- Open-topped body of a plug-in drone battery; a lid is fixed on for good. 100,000 a year.
- Datum in mm: aircraft's ground z = 0, centreline x = 0, y toward the tail.
- It slides in from the tail between walls at x ±14.25 at the floor and ±14.4 at the top, and between runners at z 13.85 and 27.0. The aircraft's plug stops it at y −8, with a 1.4 thick shoulder that leans on a bulkhead at y −9.4.
- The tunnel's floor (z 12.5 to 13.7) has a catch opening, |x| up to 9, whose rear edge is at y 53.85, and a thumb notch behind it, |x| up to 5. It must hold in flight and come out by thumb, without tools.
- Contents:
  - pouch cell 25 x 45 x 8, which must not be pressed or pierced;
  - on the cell's front end, a thermistor 3 x 1.5 x 2 at x −5.6, z 19; its wires and the cell's leads, at x ±6, run forward to the boards;
  - protection board 25 x 19 with a 16.5 wide socket facing forward;
  - below that, a charger board 25.6 x 14 that gives off 0.3 W, its USB socket facing +x, held by two 1.4 x 4 self-tapping screws.
- Plugging in pushes the socket rearward.
- Behind the cell, a rib of the lid, |x| up to 6 and y 58.9 to 60.1, reaches down to z 16.77.

The latch shapes this part. It is a tongue cut from the floor, 17 mm wide, 20.3 mm long and 1.25 mm thick, so it costs no extra piece. A barb on each side of the thumb pad hooks 0.7 mm below the floor's top. Bending it free strains the root by about 1.5 × 1.25 × 0.7 / 13.5² = 0.7%, which ABS takes repeatedly.

The cell rests on ribs at z 17.0, so 1.85 mm stays free over the tongue. Freeing the latch lifts the tongue's end by 1.2 mm; if the thumb pushes harder, the lid's rib stops it after 1.6 mm, short of the cell. A 1.1 mm partition keeps the cell from sliding forward and takes the plug's push off the protection board.

Walls are 0.95 mm, to leave the cell its width. The case is 28 mm wide and 72 mm long, with a chamfered nose that finds the runners.

The charger board stands on two bosses and a rib above three slots that let its heat out. Both socket openings are notches in the rim, leaning 3°, so the mould opens straight up and down.

CAD program (FreeCAD, mm):

```python
"""Battery case."""

import math

import FreeCAD as App
import Part
from FreeCAD import Vector

RIB_DRAFT = 0.6
SMALL_PILOT = 1.1
SMALL_BOSS = 3.4
PILOT_DEPTH = 4.7
RELIEF = 0.2  # depth of the grip grooves in the thumb pad
ROOT_R, SMALL_ROOT_R = 0.4, 0.3  # inside corners: the roots of large and small ribs
SHUT_OFF = 3.0  # lean of the steps and notches in a rim, where the cavity shuts on the core
BELLY_Z = 12.5
PACK_X = 14.0
PACK_Y = (-8.0, 64.0)
PACK_Z = (13.9, 26.9)
PACK_WALL = 0.95
PACK_LEAD = 0.8
CELL_Y = 36.2
CELL_Z = 17.0
PARTITION_Y = (12.35, 13.45)
LEAD_NOTCH = (3.8, 7.4, 17.7)
LATCH_X = 8.5
LATCH_Y = (40.0, 60.3)
LATCH_T = 1.25
LATCH_RIBS = (2.2, 6.6)  # x; with them the latch lets go at about 3.5 N
BARB_X, BARB_Y, BARB_H, PAD_X, PAD_Y = 5.6, (50.5, 53.5), 0.9, 4.5, (51.5, 56.5)  # a barb on each side of the thumb pad
PACK_BOARD, PACK_BOARD_Y, PACK_BOARD_Z = (25.0, 19.0, 0.8), 2.7, 21.5
CHARGE_BOARD = (25.6, 14.0, 0.8)
USB_W = 8.8
CHARGE_Z, CHARGE_SCREWS = 17.5, [(4.8, 4.7), (4.8, -4.7)]
CONNECTOR = (16.5, 6.0, 3.5)
PACK_VENTS, PACK_VENT = (-4.5, -1.5, 1.5), (1.2, 9.0)
SILL = PACK_BOARD_Z + PACK_BOARD[2]


def whole(half):
    """An outline from its left half."""
    return [*half, *((-x, y, r) for x, y, r in reversed(half))]


def oblong(x0, x1, y0, y1, r=0.0):
    return [(x0, y0, r), (x1, y0, r), (x1, y1, r), (x0, y1, r)]


def outline(corners, inset=0.0, wall=0.0):
    """The wire through corners (x, y, radius), counter-clockwise, moved inward by inset; inside a wall its corners keep half that wall's radius."""
    points, turns = [Vector(x, y, 0) for x, y, _ in corners], []
    for k, (point, (*_, r)) in enumerate(zip(points, corners)):
        a = (point - points[k - 1]).normalize()
        b = (points[(k + 1) % len(points)] - point).normalize()
        bend = math.atan2(a.cross(b).z, a.dot(b))
        corner = point + Vector(-a.y - b.y, a.x + b.x, 0) * (inset / (1 + a.dot(b)))
        radius = r and max(r - inset * math.copysign(1, bend), 0.2 + wall / 2)
        run = radius * math.tan(abs(bend) / 2)
        turns.append((corner - a * run, corner + (b - a).normalize() * (radius / math.cos(bend / 2) - radius), corner + b * run))
    edges = []
    for k, (start, middle, end) in enumerate(turns):
        edges.append(Part.LineSegment(turns[k - 1][2], start).toShape())
        if corners[k][2]:
            edges.append(Part.Arc(start, middle, end).toShape())
    return Part.Wire(edges)


def stack(corners, *levels, wall=0.0):
    """One outline lofted through levels (height, inset)."""
    return Part.makeLoft([outline(corners, inset, wall).translated(Vector(0, 0, z)) for z, inset in levels], True, True)


def prism(corners, z0, z1, draft):
    """An outline at z0, extruded to z1; it narrows by the draft, or widens if that is negative."""
    return stack(corners, (z0, 0), (z1, abs(z1 - z0) * math.tan(math.radians(draft))))


def rib(x0, x1, y0, y1, tip, root):
    """A rib that has these sizes at its tip."""
    return prism(oblong(x0, x1, y0, y1), tip, root, -RIB_DRAFT)


def boss(x, y, tip, root, d):
    """A boss of diameter d at its tip."""
    length = tip - root
    return Part.makeCone(d / 2, d / 2 + length * math.tan(math.radians(RIB_DRAFT)), length, Vector(x, y, tip), Vector(0, 0, -1))


def pilot(x, y, mouth, depth=PILOT_DEPTH, d=SMALL_PILOT):
    """The hole for a self-tapping screw."""
    return Part.makeCylinder(d / 2, depth, Vector(x, y, mouth), Vector(0, 0, -1))


def wedge(corners, x0, x1):
    """A side view of corners (y, z, radius), drawn from x0 to x1."""
    face = Part.Face(outline(corners))
    face.Placement = App.Placement(Vector(x0, 0, 0), App.Rotation(Vector(1, 1, 1), 120))
    return face.extrude(Vector(x1 - x0, 0, 0))


def twins(*solids):
    """Left-hand features with their right-hand copies."""
    return [*solids, *(s.mirror(Vector(0, 0, 0), Vector(1, 0, 0)) for s in solids)]


def one(shape):
    """The largest solid of a shape, with its split faces merged."""
    return max(shape.removeSplitter().Solids, key=lambda s: s.Volume)


def midpoint(edge):
    return edge.valueAt(edge.getParameterByLength(edge.Length / 2))


def creases(solid, side):
    """The edges at which a solid's faces meet in a ridge (1) or in a hollow (-1)."""
    found = []
    for edge in solid.Edges:
        faces = solid.ancestorsOfType(edge, Part.Face)
        if len(faces) != 2:
            continue
        point = midpoint(edge)
        a, b = [face.normalAt(*face.Surface.parameter(point)) for face in faces]
        # a step out of one face and back behind the other stays in the material only at a hollow
        if a.cross(b).Length > 0.3 and solid.isInside(point + (a - b) * 0.01, 1e-6, False) == (side < 0):
            found.append(edge)
    return found


def pack(wall=0.0):
    """The case, with a chamfered nose and a bevelled chin; with a wall, the room inside."""
    shape, top, floor = [(PACK_X, PACK_Y[0], 1.4), (PACK_X, PACK_Y[1], 4)], PACK_Z[1] - PACK_WALL, PACK_Z[0] + wall
    draft = (top - PACK_Z[0]) * math.tan(math.radians(RIB_DRAFT))
    chin, nose = LATCH_Y[1] + 1.4 - 0.3 * wall, PACK_LEAD + 1
    sides = stack(whole(shape), (floor - 1, draft + wall + 0.01), (top, wall), wall=wall)
    keel = wedge([(-20, floor, 0), (chin, floor, wall), (chin + 10, floor + 5, 0), (chin + 10, 40, 0), (-20, 40, 0)], -20, 20)
    bevel = wedge([(PACK_Y[0] - 1, PACK_Z[0] - 1, 0), (PACK_Y[0] + nose, PACK_Z[0] - 1, 0), (PACK_Y[0] - 1, PACK_Z[0] + nose, 0)], -20, 20)
    return one(one(sides.common(keel)).cut(bevel))


def pack_ports():
    """Notches for the power socket and the USB micro-B charging socket."""
    return [prism(oblong(-CONNECTOR[0] / 2 - 0.2, CONNECTOR[0] / 2 + 0.2, PACK_Y[0] - 1, PACK_Y[0] + 2), SILL, PACK_Z[1], -SHUT_OFF),
            prism(oblong(PACK_X - 2, PACK_X + 1, PACK_BOARD_Y - USB_W / 2, PACK_BOARD_Y + USB_W / 2), CHARGE_Z + CHARGE_BOARD[2] - 0.4, PACK_Z[1], -SHUT_OFF)]


def pack_vents(z0, z1):
    """Slots under the charger."""
    w, length = PACK_VENT
    return [prism(oblong(x - w / 2, x + w / 2, PACK_BOARD_Y - length / 2, PACK_BOARD_Y + length / 2, 0.5), z0, z1, 0) for x in PACK_VENTS]


z, floor, rim = PACK_Z[0], PACK_Z[0] + PACK_WALL, PACK_Z[1] - PACK_WALL
ledge = CHARGE_BOARD[1] / 2 + 0.25

# the room has its corners rounded, but for those round its mouth
room = pack(PACK_WALL)
room = room.makeFillet(PACK_WALL / 2, [edge for edge in creases(room, 1) if midpoint(edge).z < rim - 0.01])
case = one(pack().cut([room, *pack_ports()]))
partition = one(rib(-PACK_X, PACK_X, *PARTITION_Y, rim, floor - 0.3).common(pack(PACK_WALL / 2)))
case = one(case.fuse(partition))
case = case.makeFillet(ROOT_R, creases(case, -1))

# rests for the cell; the grid of ribs between them keeps the floor from turning at the latch's root
case = one(case.fuse([
    rib(-10.5, 10.5, LATCH_Y[0] - 1.35, LATCH_Y[0] - 0.35, CELL_Z, floor - 0.3),
    *twins(rib(10, 11, CELL_Y - 20, CELL_Y + 20, CELL_Z, floor - 0.3),
           *(rib(x - 0.5, x + 0.5, PARTITION_Y[0] + 0.5, LATCH_Y[0] - 0.8, CELL_Z, floor - 0.3) for x in LATCH_RIBS))]))
roots = [edge for edge in creases(case, -1)
         if PARTITION_Y[1] < midpoint(edge).y < PACK_Y[1] and abs(midpoint(edge).z - floor) < 0.1]
case = case.makeFillet(SMALL_ROOT_R, roots)
case = one(case.cut(twins(prism(oblong(*LEAD_NOTCH[:2], PARTITION_Y[0] - 1, PARTITION_Y[1] + 1), LEAD_NOTCH[2], rim + 1, -RIB_DRAFT))))

# ledges for the battery board, and the charge board's rest and bosses
case = one(case.fuse(twins(
    rib(10, 11, PACK_Y[0] + 0.7, PACK_BOARD_Y - ledge, PACK_BOARD_Z, floor - 0.3),
    rib(10, 11, PACK_BOARD_Y + ledge, PARTITION_Y[0] + 0.5, PACK_BOARD_Z, floor - 0.3))))
case = one(case.fuse([
    rib(-8.5, -7.5, PACK_BOARD_Y - 5, PACK_BOARD_Y + 5, CHARGE_Z, floor - 0.3),
    *(boss(x, PACK_BOARD_Y + y, CHARGE_Z, floor - 0.3, SMALL_BOSS) for x, y in CHARGE_SCREWS)]))

# the latch is a tongue cut from the floor
case = one(case.fuse(Part.makeBox(2 * LATCH_X, LATCH_Y[1] - LATCH_Y[0] + 3, LATCH_T, Vector(-LATCH_X, LATCH_Y[0] - 3, z))))
slot = Part.makeBox(2 * LATCH_X + 2, LATCH_Y[1] - LATCH_Y[0] + 1, LATCH_T, Vector(-LATCH_X - 1, LATCH_Y[0], z))
slot = slot.cut(Part.makeBox(2 * LATCH_X, LATCH_Y[1] - LATCH_Y[0], LATCH_T, Vector(-LATCH_X, LATCH_Y[0], z)))
case = one(case.cut(slot))
barb = [(BARB_Y[0], z, 0), (BARB_Y[1] - 0.6, z - BARB_H, 0), (BARB_Y[1], z - BARB_H, 0), (BARB_Y[1], z, 0)]
pad = [(PAD_Y[0], z, 0), (PAD_Y[0], BELLY_Z, 0), (PAD_Y[1] - 0.5, BELLY_Z, 0), (PAD_Y[1], z, 0)]
case = one(case.fuse([wedge(barb, BARB_X, LATCH_X), wedge(barb, -LATCH_X, -BARB_X), wedge(pad, -PAD_X, PAD_X)]))
grip = [Part.makeBox(2 * PAD_X - 2, 0.6, 2 * RELIEF, Vector(1 - PAD_X, sum(PAD_Y) / 2 - 0.25 + y - 0.3, BELLY_Z - RELIEF)) for y in (-1.4, 0, 1.4)]
case = one(case.cut(grip))
case = one(case.cut([*pack_vents(z, floor), *(pilot(x, PACK_BOARD_Y + y, CHARGE_Z) for x, y in CHARGE_SCREWS)]))

result = case
Part.show(result)
```
